- Tightens one of the four tie rods that hold a hydraulic cylinder's caps on its barrel.
- Yearly need: 240.
- It sits at the bottom of a round recess, 25 mm wide and 41 mm deep. Nothing may stand out of the recess.
- From the recess floor: the tie rod comes up through a 17 mm hole, is threaded M16 x 2, and ends 24 mm above the floor.
- Oil pressure pulls each rod with up to 33 kN, repeatedly, on top of the tightening force.
- A tool can reach it only from the open end of the recess.
- Indoors, oily.

An ordinary M16 nut is 24 mm across flats and nearly 28 mm across corners, so it does not enter a 25 mm recess, let alone with a spanner round it. I make the nut round, 24 mm outside, and drive it from within.

It is 40 mm long, which leaves it 1 mm below the surface. The lower 28 mm is threaded, and the rod fills 24 mm of that, one and a half diameters. The upper 12 mm is a 14 mm hexagon socket. The rod's end stops 4 mm short of it, so the key always seats fully. About 3.9 mm of wall remains at the socket's corners.

The lower face, after its 1 mm chamfer, bears on π/4 x (22² − 17²) = 153 mm². The oil load alone puts 33,000 / 153 = 216 MPa there and tightening adds to it, so the nut is 42CrMo4. Turning from bar and broaching the socket need no special tooling.

The part in FreeCAD (millimetres):

```python
"""Sleeve nut."""

import math

import FreeCAD as App
import Part
from FreeCAD import Vector

TIE_D = 16
NUT_D = 24
NUT_L = 40
NUT_AF = 14
NUT_SOCKET = 12


def hexagon(af, z):
    r = af / 2 / math.cos(math.pi / 6)
    points = [
        Vector(r * math.cos(i * math.pi / 3), r * math.sin(i * math.pi / 3), z)
        for i in range(6)
    ]
    return Part.Face(Part.makePolygon(points + points[:1]))


def ends(part):
    return [e for e in part.Edges if isinstance(e.Curve, Part.Circle)]


nut = Part.makeCylinder(NUT_D / 2, NUT_L)
nut = nut.makeChamfer(1, ends(nut))
nut = nut.cut(Part.makeCylinder(TIE_D / 2, NUT_L - NUT_SOCKET))
socket = hexagon(NUT_AF, NUT_L - NUT_SOCKET).extrude(Vector(0, 0, NUT_SOCKET))
nut = nut.cut(socket)

result = nut
Part.show(result)
```
